A crossed roller bearing sits in the mouth of a robot joint's housing, and something has to hold its outer ring down and carry the shaft seal. From the housing's front face, positive outward: the bearing's face lies at −2 mm in a 100 H7 bore. The mouth has a 1.2 mm chamfer that can take an O-ring of 1 mm cord. Twelve M3 threads on a 108 mm circle surround it; the housing is 116 mm across. The seal is 80 × 90 × 4 mm and runs on an 80 mm land. A turning flange begins at +5.4 mm, and nothing may touch it. The arm can tilt the bearing with 180 N m. Dust and splashes must stay out, and grease in. We use 1,500 a year.

The ring has to press on the bearing and not on the housing. Its 99.96 mm pilot therefore reaches the bearing 2 mm inside the mouth while the rim stops 0.2 mm short of the housing's face. The screws' whole pull then goes into the bearing, as long as they are tightened gently. They pull about 4 mm outside the pilot's edge and so dish the ring, by about 0.18 mm at the rim for each kN a screw; an M3's usual 2 kN would press the rim onto the housing. Tightened to 0.5 N m, each pulls about 0.5/(0.2 × 0.003) = 830 N and the rim moves 0.15 mm; thread lock keeps them from working loose. An O-ring in the chamfer closes that gap.

It is turned from 6061-T6 and drilled. Under 180 N m of tilt the most loaded screw takes about 4 × 180/(12 × 0.108) = 556 N, modest for an M3 and less than its 830 N of pull.

The outer face lies at +5 mm, 0.4 mm from the turning flange. The dishing lifts its inner edge about as far as it sinks the rim, 0.15 mm, which still leaves 0.25 mm. Screw heads must not stand out there, so they sit in 3.1 mm deep counterbores, 0.1 mm below the face. The 6 mm counterbores just fit between the pilot and the outside, with 1 mm of wall left.

The seal is pressed into a 90 mm bore from the bearing's side, against a 1.5 mm lip with an 82 mm opening that clears the land.

The part in OpenSCAD (millimetres):

```openscad
// Large bearing clamp ring. The housing's front face lies at z = -60, and outward is -z.

$fn = 96;

CLEARANCE = 3.4;  // M3
SLIP = 0.04;  // play of a pilot, taken off the shaft
BREAK = 0.3;  // broken edge
LEAD_IN = 0.5;
CLAMP_RING = 5;
CLAMP_PILOT = 2;
CLAMP_GAP = 0.2;
CLAMP_SINK = 3.1;

d = 116;  // barrel
front = -60;  // the housing's face at the output
roller_outside = 100;  // crossed roller bearing
clamp_screws = 12;
clamp_circle = 108;
clamp_head = 6;
land_d = 80;  // under the output seal

nose = front - CLAMP_RING;
roller_0 = front + CLAMP_PILOT;
pilot = roller_outside - SLIP;
face = front - CLAMP_GAP;
seal = land_d + 10;
eps = 0.05;

function toward(a, b, size) = a + (b - a) * size / norm(b - a);

// A closed outline of (diameter, z) corners; a third number chamfers that corner.
function broken(corners) =
    let (n = len(corners), p = [for (c = corners) [c[0] / 2, c[1]]])
    [for (k = [0 : n - 1])
        each len(corners[k]) < 3
            ? [p[k]]
            : [toward(p[k], p[(k + n - 1) % n], corners[k][2]),
               toward(p[k], p[(k + 1) % n], corners[k][2])]];

module clamp_ring_profile() {
    polygon(broken([
        // outside
        [d, nose, BREAK],
        [d, face, BREAK],
        [pilot, face],
        [pilot, roller_0, BREAK],
        // bore
        [seal, roller_0, LEAD_IN],
        [seal, nose + 1.5],
        [land_d + 2, nose + 1.5],
        [land_d + 2, nose, BREAK],
    ]));
}

module clamp_ring_holes() {
    for (k = [0 : clamp_screws - 1])
        rotate([0, 0, (k + 0.5) * 360 / clamp_screws])
            translate([clamp_circle / 2, 0, nose - eps]) {
                cylinder(d = CLEARANCE, h = CLAMP_RING + eps);
                cylinder(d = clamp_head, h = CLAMP_SINK + eps);
            }
}

difference() {
    rotate_extrude($fn = 360) clamp_ring_profile();
    clamp_ring_holes();
}
```
